Passengers climb into a small aircraft through its rear door, and put their whole weight on this crosspiece first. It spans two upright aluminium plates, each 3 mm thick, whose facing sides are 594 mm apart. Its top should lie 577 mm above the ground, with its middle 919 mm behind the axis of the aircraft's mast. The plates give it room 30 mm long and 45 mm high. The heaviest passenger is 150 kg and may stand on one foot at mid-span. It gets wet shoes and rain; five are made a year.

One foot at mid-span is the case to size for: 1,470 N × 0.594 m / 4 = 218 N·m if the ends are taken as free to turn. A box section of 20 × 40 × 2 mm, stood on edge, has a section modulus of 2,223 mm³, so it sees 98 MPa. Laid flat it would be much weaker.

The highest stress falls at mid-span, away from the end welds that soften 6061-T6. The ends carry mostly shear.

The piece is a straight saw cut, 594 mm long, that fits between the plates and is welded all round. It has no holes, so no water gets in once the ends are closed by the welds. The tread is only 20 mm wide: it is a place to step over from, not to stand on for long. Bare aluminium is smooth, and a wet shoe can slip on it, so the top carries a strip of outdoor anti-slip grit tape, 19 mm wide and 580 mm long. The tape is stuck on after welding, to clean, degreased metal, and stops 7 mm short of each plate to clear the weld beads. It adds about 1 mm to the height, and is replaced when its grit wears smooth.

CAD program (build123d, mm):

```python
"""Sill. The origin is at the middle of the piece; x runs forward, y along it and z up."""

from build123d import *

RAIL_W = 50
BOX_WALL = 2
RAIL_Y = 325
RAIL_IN = RAIL_Y - RAIL_W / 2
BEARER_W = 20
BEARER_H = 40
SILL_PLATE_T = 3


def box_section(plane, width, height, wall=BOX_WALL):
    with BuildSketch(plane) as shape:
        Rectangle(width, height)
        Rectangle(width - 2 * wall, height - 2 * wall, mode=Mode.SUBTRACT)
    return shape.sketch


width = BEARER_W
height = BEARER_H
length = 2 * (RAIL_IN - SILL_PLATE_T)

# After welding, grit tape 19 mm wide and 580 mm long is stuck along the top
with BuildPart() as part:
    extrude(box_section(Plane.XZ, width, height), length / 2, both=True)

result = part.part
```
